- The body of a cable box behind a robot's pedestal; 300 a year.
- Datum: the pedestal's vertical pad, 20 mm wide, and the floor. Three M6 threads on the pad's centre line, 70, 105 and 140 mm up.
- The pedestal's foot lies below, its top 22 mm up.
- Two flat end plates, 2 mm thick, close the box left and right, 142 mm apart inside.
- A connector plate, 146 by 141 mm, closes the rear with four M4 screws on 124 by 119 mm, centred 94.5 mm up. It comes off for service.
- Inside, a 110 by 80 mm circuit board stands on four spacers on 100 by 70 mm, at the same centre, and must pass through the rear opening.
- One end plate carries three cable glands: a large one 43 mm from the pad and 98 mm up, with a nut 50 mm across, and two small ones 50 mm from the pad, 54 and 142 mm up, with nuts 32 mm across.
- Dust and chips outside.

One strip of 2 mm sheet makes front, top, bottom and two rear flanges with four bends. The ends stay open, so the press brake can reach every fold, and the flat end plates are welded on afterwards. The rear flanges are folded first and a front corner last. That last fold needs a swan-neck punch about 200 mm tall: the far flange's edge comes within 2 mm of the punch's middle, 170 mm above its tip, where a straight punch would be in the way.

It is 121 mm deep, which leaves room behind the board for the large gland's nut and for slack cable, so that the connector plate can be laid aside. The height is 141 mm, and the bottom clears the foot by 2 mm.

The rear flanges are 18 mm wide. They stiffen the opening and hold four clinch nuts in 5.4 mm holes, because 2 mm of sheet is too thin for a lasting M4 thread. Between them 105 mm stays open, so the 80 mm high board goes in straight.

Three 6.6 mm holes take the pad's screws, and four of 4.2 mm take the board's pressed-in spacers. All are cut by laser in the flat.

The model, in CadQuery:

```python
"""Connector box. z runs up from the floor; the pad's face lies at x = 78, and its centre line at y = 0."""

import cadquery as cq

CLEAR = {2.5: 2.9, 3: 3.4, 4: 4.5, 5: 5.5, 6: 6.6, 8: 9, 10: 11, 12: 13.5}
BOX_X, BOX_W, BOX_Z, BOX_T, BOX_RETURN = (78, 199), 146, (24, 165), 2, 18
BOX_MID = sum(BOX_Z) / 2
LID_PITCH = (124, 119)
BOARD_PITCH = (100, 70)
STANDOFF_D = 4.2
CLINCH_HOLE = 5.4

RIB_HOLES = [(0, z) for z in (70, 105, 140)]

(front, rear), (low, high) = BOX_X, BOX_Z
length, width, height = rear - front, BOX_W - 2 * BOX_T, high - low
middle = cq.Workplane("XY", origin=((front + rear) / 2, 0, BOX_MID))

inside = (
    middle.box(length - 2 * BOX_T, width, height - 2 * BOX_T)
    .edges("|Y")
    .fillet(BOX_T)
)
opening = cq.Workplane("XY", origin=(rear - BOX_T / 2, 0, BOX_MID)).box(
    BOX_T, width, height - 2 * BOX_RETURN
)

part = (
    middle.box(length, width, height)
    .edges("|Y")
    .fillet(2 * BOX_T)
    .cut(inside)
    .cut(opening)
)

part = (
    part.copyWorkplane(cq.Workplane("YZ", origin=(front, 0, 0)))
    .pushPoints(RIB_HOLES)
    .circle(CLEAR[6] / 2)
    .cutBlind(BOX_T)
)
part = (
    part.copyWorkplane(cq.Workplane("YZ", origin=(front, 0, BOX_MID)))
    .rarray(*BOARD_PITCH, 2, 2)
    .circle(STANDOFF_D / 2)
    .cutBlind(BOX_T)
)
part = (
    part.copyWorkplane(cq.Workplane("YZ", origin=(rear, 0, BOX_MID)))
    .rarray(*LID_PITCH, 2, 2)
    .circle(CLINCH_HOLE / 2)
    .cutBlind(-BOX_T)
)

result = part
```
